- Side plate of a nodding camera head. Two of them stand either side of a gearbox 44 mm wide and carry the head on its nod axis.
- Datum: the nod axis and the gearbox's side; y is fore and aft, z up.
- On the axis: bearing 17 × 30 × 7 mm.
- Gearbox: M4 threads at y ±20, z 33.1 ± 6.5; 4 mm dowels at y ±10, z 33.1. They set the worm's distance from its wheel. The dowels' spacing may vary slightly.
- Camera bracket: on top at z 55, M4 at y ±35. Its legs come down to z 27, 15 mm outboard. Chin: hangs below z 24 on long M4 screws from above, at y ±66.
- Face and hood: M4 into both ends, at y ±84, z 47. Like the bracket's and the chin's, these screws lie 4.5 mm outboard.
- Angle sensor: M3 at z ±21. It reads the axle's end, 10 mm thick, which passes out through the plate.
- Cameras start 22 mm outboard.
- Load per cheek: 55 N at z 57.
- 200 a year.

The load is small: 55 N × 57 mm = 3.1 N m. What matters is that the bearing and the dowels sit at the right distance, because that sets the worm's mesh. So I mill the bearing seat and both dowel seats from the inner face in one clamping, in aluminium.

One dowel gets a round 4 mm hole. The other gets a slot, 5.5 mm long and 4.02 mm high, lying along the line of the two. The pair fixes the height and leaves their spacing free.

The plate is a bar 168 mm long, from z 24 to 55, with a round boss of 25 mm radius about the axis. It is 9 mm thick: the bearing sinks in 7 mm and rests on a 2 mm lip, and the long chin screws pass down through the edge in 4.5 mm holes with 2.25 mm of metal on each side.

The edge holes and threads are drilled in a jig. Anodising leaves the seats bare.

The part in OpenSCAD (millimetres):

```openscad
/*
Cheek. Side of the head's frame; z = 0 is its inner face, its y is the head's z.
*/

$fn = 96;
eps = 0.01;

CENTRES = 33.1;
BOX_SCREWS = [20, 6.5];
DOWEL = 4;
BOX_DOWELS = [[10, 0], [-10, 0]];
TILT_BEARING = [17, 30, 7];  // 6903
CHEEK_T = 9;
CHEEK_L = 168;
CHEEK_LOW = 24;
CHEEK_TOP = 55;
CHEEK_BOSS = 25;
CHEEK_LIP = 26;
DOWEL_SLOT = [5.5, DOWEL + 0.02];  // length and width of the second dowel's seat, which lies along the line of the two and takes up their spacing
CHEEK_END_Z = 47;
CHEEK_TOP_Y = 35;
CHEEK_CHIN_Y = 66;
SENSOR_HOLES = [[0, 21], [0, -21]];
CHEEK_SEAT = TILT_BEARING[1] - 0.01;
M4 = 4;
M4_PITCH = 0.7;
M4_CLEAR = 4.5;

function four(x, y) = [[x, y], [-x, y], [-x, -y], [x, -y]];
function shifted(points, x, y) = [for (p = points) p + [x, y]];

MOUNT_BOX_SCREWS = shifted(four(BOX_SCREWS[0], BOX_SCREWS[1]), 0, CENTRES);
CHEEK_DOWELS = shifted(BOX_DOWELS, 0, CENTRES);

middle = CHEEK_T / 2;
end = CHEEK_L / 2;
through = CHEEK_T + eps;


// Holes that go down from z = 0.
module bore(points, d, depth) {
    for (p = points)
        translate([p[0], p[1], -depth])
            cylinder(d = d, h = depth + eps);
}

// Blind M4 threads, drilled three pitches deeper.
module tapped(points, depth) {
    bore(points, M4, depth);
    bore(points, M4 - M4_PITCH, depth + 3 * M4_PITCH);
}

module cheek_outline() {
    // inner corners between the bar and the boss
    offset(r = -7) offset(delta = 7)
        union() {
            offset(r = 1)
                translate([-end + 1, CHEEK_LOW + 1])
                    square([CHEEK_L - 2, CHEEK_TOP - CHEEK_LOW - 2]);
            translate([-CHEEK_BOSS, 0])
                square([2 * CHEEK_BOSS, CHEEK_LOW + 1]);
            circle(CHEEK_BOSS);
        }
}

module dowel_slot() {
    translate(CHEEK_DOWELS[1])
        hull()
            for (side = [1, -1])
                translate([side * (DOWEL_SLOT[0] - DOWEL_SLOT[1]) / 2, 0])
                    circle(d = DOWEL_SLOT[1]);
}

module bearing_seat() {
    mirror([0, 0, 1]) {
        bore([[0, 0]], CHEEK_SEAT, TILT_BEARING[2]);
        bore([[0, 0]], CHEEK_LIP, through);
    }
    // lead-in chamfer
    translate([0, 0, -eps])
        cylinder(r1 = TILT_BEARING[1] / 2 + 0.4 + eps, r2 = TILT_BEARING[1] / 2 - 1, h = 1.4 + eps);
}

difference() {
    linear_extrude(CHEEK_T) cheek_outline();

    bearing_seat();

    translate([0, 0, CHEEK_T]) {
        bore(MOUNT_BOX_SCREWS, M4_CLEAR, through);
        bore([CHEEK_DOWELS[0]], DOWEL, through);  // this hole and the slot fix the worm's centre distance
        bore(SENSOR_HOLES, 3, through);
    }
    translate([0, 0, -eps])
        linear_extrude(CHEEK_T + 2 * eps) dowel_slot();

    // top edge
    translate([0, CHEEK_TOP, middle]) rotate([-90, 0, 0]) {
        tapped([[CHEEK_TOP_Y, 0], [-CHEEK_TOP_Y, 0]], 9);
        bore([[CHEEK_CHIN_Y, 0], [-CHEEK_CHIN_Y, 0]], M4_CLEAR, CHEEK_TOP - CHEEK_LOW + eps);
    }

    // ends
    for (side = [1, -1])
        translate([side * end, CHEEK_END_Z, middle])
            rotate([0, side * 90, 0])
                tapped([[0, 0]], 10);
}
```
